This housing turns on top of a patrol robot's neck, outdoors, and holds its cameras and aerials; 50 are needed a year. The datum is the pan servo's axis and mounting face, an 80 mm flange with four M3 screws on a 71 mm circle. A front plate 126 mm ahead brings cameras 46 and 32 mm across, 25 and 69 mm up, and a 14 mm infrared lamp, 76 mm up; a rear cap closes the housing 78 mm behind. Plate and cap seal on 2 mm foam with M3 screws. M6 studs hold two aerials (70 mm out, 50 behind, 82 up), a spotlight (140 up) and a gas sensor under the chin; 50 mm beacons sit 81 mm out and 20 mm microphones face forward, 69 mm out. The whole head weighs about 2.4 kg and is shaken at three times that.

Curved walls, side housings and studs at several angles would need a costly mould with slides. At 50 a year the shell is printed in nylon powder, which needs no tooling, and then painted.

The wall is 2.5 mm, and 7 mm at both ends, where plate and cap are fixed. On the steep underside just ahead of the cap it thins to about 1.5 mm, which nylon powder still prints soundly. Both rims have a seat 1.4 mm deep, so the 2 mm foam is squeezed by 30 % and no more.

Printed threads wear, so every screw gets a heat-set metal insert. The rim inserts have bosses around them, 8 mm across and 8 mm long, and the M6 studs have 16 mm bosses.

Below the servo's face, a collar 94 mm across hangs down 25 mm round the servo and sheds rain. A 30 mm hole in the middle passes the cables. Side housings run from the microphones back to the beacons and hold their leads. A 3 mm hole low in the shell drains water that gets in ahead of the collar. Behind the collar the floor that carries the servo stands about 8 mm above the shell's own floor, so without drains there water would pond, and could run into the cable hole when the head tilts forward. Two 5 mm holes therefore go through the shell's floor close behind the collar, 43 mm behind the servo's axis and 27 mm to each side. At 3 mm, surface tension could hold about 10 mm of water above their outlets, nearly up to the top of the servo's floor. At 5 mm it holds about 6 mm, so a little water can stay until driving shakes it out.

CAD program (CadQuery, mm):

```python
"""Head shell. It faces -y; z counts from the head's tilt axis, so the servo's mounting face is at z = 70."""

import math
import cadquery as cq

UP = (0, 0, 1)
DOWN = (0, 0, -1)
RIGHT = (1, 0, 0)
BACK = (0, 1, 0)
FRONT = (0, -1, 0)
SIDES = (1, -1)


def spot(x, y, z, way=UP):
    """A place on a face whose normal is way: where a hole starts or a screw's head bears."""
    return cq.Plane(origin=(x, y, z), normal=way)


def corners(x, y):
    return [(a * x, b * y) for a in SIDES for b in SIDES]


def ring(pcd, count, start=0):
    return [(pcd / 2 * math.cos(a), pcd / 2 * math.sin(a)) for a in (math.radians(start + 360 * k / count) for k in range(count))]


INSERT_L = {3: 5, 4: 6, 6: 8}
GASKET_SEAT = 1.4
HEAD_ROWS = [(-126, 46, 60, 162), (-100, 53, 57, 181), (-65, 57, 55, 194), (-25, 59, 55, 201), (15, 60, 58, 204), (50, 58, 70, 206), (78, 54, 102, 210), (104, 50, 150, 215)]
HEAD_WALL = 2.5
HEAD_FRONT_WALL = 7
WINDOWS = {"Zoom": (4, 95, 54, 46), "Thermal": (-14, 139, 38, 32)}  # x, z, bezel, camera
IR_LAMP_AT, IR_LAMP_D = (21, 146), 14
FACE_SCREWS = [(-36, 146), (36, 146), (-29, 75), (29, 75)]
CAMERA_EARS = (225, 345)
CAMERA_BOSS_D = 8
CAP_ROW = HEAD_ROWS[-2]
CAP_RIM = 12
CAP_SCREWS = [(x, 156 + z) for x, z in corners(44, 28)]
RIM_BOSS_D, RIM_BOSS_L = 8, 8  # behind the inserts for face and cap
COLLAR_D = 94
COLLAR_Z = 45
PAN_SEAT_Z = 70
PAN_SCREWS = ring(71, 4, 45)
EAR_X, EAR_Y, EAR_Z, EAR_D = 69, -84, 123, 30
DISC_X, DISC_Y, DISC_Z, DISC_D = 81, 45, 120, 58
AERIAL_AT = (70, 50, 152)
AERIAL_LEAN = 8
SPOT_AT = (0, -3, 210)
CHIN_SENSOR_AT = (-12, -108, 55)


def pins(places, d, depth=8):
    """Cylinders that go in from their places, as bosses or as holes."""
    return cq.Workplane().newObject([cq.Workplane(place).circle(d / 2).extrude(-depth).val() for place in places])


FACE_Y = HEAD_ROWS[0][0]  # the head's front
NAPE_Y = CAP_ROW[0]  # the seam of its cap
LEAN = math.radians(AERIAL_LEAN)
AERIALS = [spot(s * AERIAL_AT[0], *AERIAL_AT[1:], (0, -math.sin(LEAN), math.cos(LEAN))) for s in SIDES]
HEAD_STUDS = [*AERIALS, spot(*SPOT_AT), spot(*CHIN_SENSOR_AT, DOWN)]
RIM_INSERTS = [spot(x, FACE_Y + GASKET_SEAT, z, FRONT) for x, z in FACE_SCREWS] + [spot(x, NAPE_Y - GASKET_SEAT, z, BACK) for x, z in CAP_SCREWS]
EARS = [spot(s * EAR_X, EAR_Y, EAR_Z, FRONT) for s in SIDES]


def head_points(y, half, low, high, inset=0):
    """A full, rounded section that narrows toward the crown and the chin."""
    points = []
    for c, s in ring(2, 24):
        u, v = (math.copysign(abs(w) ** 0.6, w) for w in (round(c, 9), round(s, 9)))
        points.append(((half - inset) * u * (1 - 0.1 * v * v * min(1, (y + 130) / 60)), y, (high + low) / 2 + ((high - low) / 2 - inset) * v))
    return points


def head_section(*row):
    points = [cq.Vector(*p) for p in head_points(*row)]
    return cq.Wire.assembleEdges([cq.Edge.makeSpline(points, periodic=True, parameters=list(range(25)))])


def head_rim(row, inset):
    """The section as twelve arcs, in the plane of face or nape."""
    points = [(x, z) for x, _, z in head_points(*row, inset)]
    rim = cq.Workplane("XZ", origin=(0, row[0], 0)).moveTo(*points[0])
    for k in range(0, 24, 2):
        rim = rim.threePointArc(points[k + 1], points[(k + 2) % 24])
    return rim.close()


def head_room():
    first, last = HEAD_ROWS[0], HEAD_ROWS[-1]
    rows = [(first[0] + HEAD_FRONT_WALL, *first[1:]), *HEAD_ROWS[1:-1], (last[0] - HEAD_WALL, *last[1:])]
    return cq.Workplane(obj=cq.Solid.makeLoft([head_section(*row, HEAD_WALL) for row in rows]))


def head_outside():
    return cq.Workplane(obj=cq.Solid.makeLoft([head_section(*row) for row in HEAD_ROWS]))


def in_front_of(y):
    """A block that holds all of the head before y."""
    return cq.Workplane("XZ", origin=(0, y, 0)).rect(400, 600).extrude(300)


def face_openings():
    """Room for the cameras with their ears, and for the infrared lamp."""
    openings = cq.Sketch().push([IR_LAMP_AT]).circle(IR_LAMP_D / 2 + 1)
    for x, z, _, d in WINDOWS.values():
        openings = openings.push([(x, z)]).circle((d + 1) / 2)
        pcd = d + CAMERA_BOSS_D + 1
        for angle in CAMERA_EARS:
            ear = ring(pcd, 1, angle)[0]
            openings = openings.push([(x + ear[0] / 2, z + ear[1] / 2)]).slot(pcd / 2, CAMERA_BOSS_D + 1.5, angle)
    return openings.clean()


shell = (
    head_outside()
    .intersect(in_front_of(NAPE_Y))
    .union(cq.Workplane("YZ", origin=(0, DISC_Y, DISC_Z)).circle(DISC_D / 2).extrude(DISC_X, both=True))
    .union(pins(EARS, EAR_D, DISC_Y - EAR_Y - DISC_D / 2 + 3))
    .cut(head_room().intersect(in_front_of(NAPE_Y - HEAD_FRONT_WALL)))
    .cut(head_rim(CAP_ROW, CAP_RIM).extrude(HEAD_FRONT_WALL + 1))
    .cut(cq.Workplane("XZ", origin=(0, FACE_Y, 0)).placeSketch(face_openings()).extrude(-HEAD_FRONT_WALL - 1))
    # the gaskets' seats
    .cut(head_rim(HEAD_ROWS[0], 1.2).extrude(-GASKET_SEAT))
    .cut(head_rim(CAP_ROW, 1.2).extrude(GASKET_SEAT))
    .union(cq.Workplane("XY", origin=(0, 0, COLLAR_Z)).circle(COLLAR_D / 2).extrude(PAN_SEAT_Z + 8 - COLLAR_Z))
    .union(pins(HEAD_STUDS, 16, 14))
    .union(pins(RIM_INSERTS, RIM_BOSS_D, RIM_BOSS_L))
    .cut(pins([spot(0, 0, COLLAR_Z, DOWN)], COLLAR_D - 10, PAN_SEAT_Z - COLLAR_Z))
    .cut(pins([spot(0, 0, PAN_SEAT_Z, DOWN)], 30))
    .cut(pins([spot(x, y, PAN_SEAT_Z, DOWN) for x, y in PAN_SCREWS], 4))  # for heat-set inserts
    .cut(pins(RIM_INSERTS, 4, INSERT_L[3] + 1))
    .cut(pins(HEAD_STUDS, 7, 15))
    .cut(pins(AERIALS, 5, 30))  # leads
    .cut(pins(EARS, 16, DISC_Y - EAR_Y))
    .cut(pins(EARS, 20, 10))
    .cut(pins([spot(s * DISC_X, DISC_Y, DISC_Z, (s, 0, 0)) for s in SIDES], DISC_D - 8, 3))
    .cut(pins([spot(DISC_X, DISC_Y, DISC_Z, RIGHT)], 38, 2 * DISC_X))  # beacon leads
    .cut(pins([spot(0, 55, SPOT_AT[2])], 7, 14))  # spotlight lead, potted in sealant
    .cut(pins([spot(CHIN_SENSOR_AT[0], CHIN_SENSOR_AT[1] + 10, CHIN_SENSOR_AT[2] + 11, BACK)], 5, 10))  # gas sensor lead
    .cut(pins([spot(0, -COLLAR_D / 2 - 5, PAN_SEAT_Z)], 3, 20))  # drain
    .cut(pins([spot(s * 27, 43, PAN_SEAT_Z + 8) for s in SIDES], 5, 20))  # drains behind the collar, where the shell's floor is higher
)

result = shell
```
